- Holds a slot die on a height slide and lets its lips be set parallel with the bed.
- Datum: foot of the slide table's flat front face, at mid-width.
- Table: 60 mm wide, 58 mm high; M4 threads at ±22 mm, 13 and 31 mm up; two 4 mm pins at ±22 mm, 42 mm up, 6 mm proud.
- Die: 24.1 mm thick, top 7.2 mm up, lips 29.8 mm down. It has M5 clearance holes at ±22.5 mm, 1.2 mm up, and holes for 4 mm pins at ±25 mm, 6.8 mm down. Screw heads, 7 mm across and 4 mm high, stand out of its back at ±7.5 and ±37.5 mm, 1.2 mm up.
- Tilt must be adjustable to about 0.1 mm over 100 mm. The die comes off for washing and must return to its place.
- Below the table, a fixed plate ends 0.5 mm behind the datum face.
- 140 N at the lips, fore or aft, if the die is blocked.
- Solvents; 150 a year.

**Tilt.** The bracket hangs on the table's two pins. Its holes there are 5 mm for 4 mm pins, and an M3 set screw from above bears on each. A tenth of a turn is 0.05 mm, or 0.05 x 100 / 44 = 0.11 mm over 100 mm. The four M4 holes are 4.5 mm wide, so the plate can tilt before it is tightened.

**Die seat.** The lower 19 mm is a pad 14 mm thick. M5 x 35 screws through the die reach 10.9 mm into it; in the 9 mm plate they would strike the table. Two pressed 4 mm pins bring the die back to its place. Pockets 4.5 mm deep take the two middle screw heads, and the 60 mm width ends short of the next ones.

**Strength.** At the lower M4 holes, 140 x 43 / (51 x 9² / 6) = 9 MPa.

It is milled from 6061, with the pad faced parallel to the flat back, and anodised against solvents.

CAD program (build123d, mm):

```python
"""Die bracket. The origin lies in the plane of the table's front face, at mid-width, 5 mm below the table's foot; the die is toward -X."""

from build123d import *

UP = (0, 0, 1)
DOWN = (0, 0, -1)
LEFT = (-1, 0, 0)
RIGHT = (1, 0, 0)
ABOVE = (Align.CENTER, Align.CENTER, Align.MIN)
CLEAR = {3: 3.4, 4: 4.5, 5: 5.5, 6: 6.6}
COUNTERBORE = {3: 6.5, 4: 8, 5: 9.5, 6: 11}
HEAD_ROOM = {m: m + 0.5 for m in COUNTERBORE}
LEAD_IN = 0.5
PIN_TIGHT = 0.02
CAB_H = 160
WALL = 2
FOOT_H = 20
BASE_T = 12
BEAM_Z = 94
RUNNER_H = 16
CARRIAGE_T = 12
CARRIAGE_Z = BEAM_Z + RUNNER_H
BED_GAP = 2
CLOSING_T = 4
PLATE_T = 15
GLASS_T = 4
LEG_H = 50
BAR_END_H = 24
LOCATING_PIN = (4, 12)
SLIDE_W = 60
DIE_BRACKET_T, DIE_BRACKET_Z, DIE_PAD_T, DIE_PAD_H = 9, (-7, 57), 14, 19
DIE_BRACKET_SCREWS = [(y, z) for y in (-22, 22) for z in (18, 36)]
TILT_PINS = [(-22, 47), (22, 47)]
TILT_HOLE = (5, 7)
TILT_SCREW_X = -3.5
GAP = 0.2
DIE_ROW_Z = 31
DIE_SCREWS = [(side * y, z) for side in (-1, 1) for y, z in ((7.5, DIE_ROW_Z), (37.5, DIE_ROW_Z), (53.5, DIE_ROW_Z), (53.5, 17))]
DIE_MOUNTS_Y = (-22.5, 22.5)
DIE_PINS = [(-25, 23), (25, 23)]  # after cleaning the die goes back on two pins
DECK_Z = FOOT_H + CAB_H
FRAME_Z = FOOT_H + WALL + BASE_T
BED_Z = DECK_Z + BED_GAP + CLOSING_T
GLASS_Z = BED_Z + PLATE_T + GLASS_T
LEG_Z = FRAME_Z + CARRIAGE_Z + CARRIAGE_T
BAR_Z = LEG_Z + LEG_H + BAR_END_H
DIE_Z = GLASS_Z + GAP


def facing(at, way):
    """A place whose z points along way; on an upright face its y points up."""
    return Plane(at, RIGHT if way in (UP, DOWN) else Vector(UP).cross(Vector(way)), way).location


def block(x, y, z, mode=Mode.ADD):
    """A box; each size is a width about zero, or a pair of ends."""
    spans = [span if isinstance(span, tuple) else (-span / 2, span / 2) for span in (x, y, z)]
    with Locations(tuple((low + high) / 2 for low, high in spans)):
        Box(*(high - low for low, high in spans), mode=mode)


def drill(places, way, d, depth):
    with Locations(*[facing(at, way) for at in places]):
        Cylinder(d / 2, depth, align=ABOVE, mode=Mode.SUBTRACT)


def pin_seats(places, way, tight):
    """Reamed holes for locating pins, which stay in the tight ones."""
    d, length = LOCATING_PIN
    drill(places, way, *((d - PIN_TIGHT, length / 2) if tight else (d + PIN_TIGHT, length / 2 + LEAD_IN)))


low, row = DIE_BRACKET_Z[0], DIE_Z + DIE_ROW_Z - BAR_Z
with BuildPart() as bracket:
    block((-DIE_BRACKET_T, 0), SLIDE_W, DIE_BRACKET_Z)
    block((-DIE_PAD_T, 0), SLIDE_W, (low, low + DIE_PAD_H))
    drill([(0, y, z) for y, z in DIE_BRACKET_SCREWS], LEFT, CLEAR[4], DIE_BRACKET_T)
    drill([(0, y, z) for y, z in TILT_PINS], LEFT, *TILT_HOLE)
    drill([(TILT_SCREW_X, y, z) for y, z in TILT_PINS], UP, 3, DIE_BRACKET_Z[1])  # M3
    drill([(0, y, row) for y in DIE_MOUNTS_Y], LEFT, 5, DIE_PAD_T)  # M5
    pin_seats([(-DIE_PAD_T, y, DIE_Z + z - BAR_Z) for y, z in DIE_PINS], RIGHT, tight=True)
    drill([(-DIE_PAD_T, y, row) for y, z in DIE_SCREWS if abs(y) < SLIDE_W / 2], RIGHT, COUNTERBORE[4], HEAD_ROOM[4])  # room for the die's screw heads

result = bracket.part
```
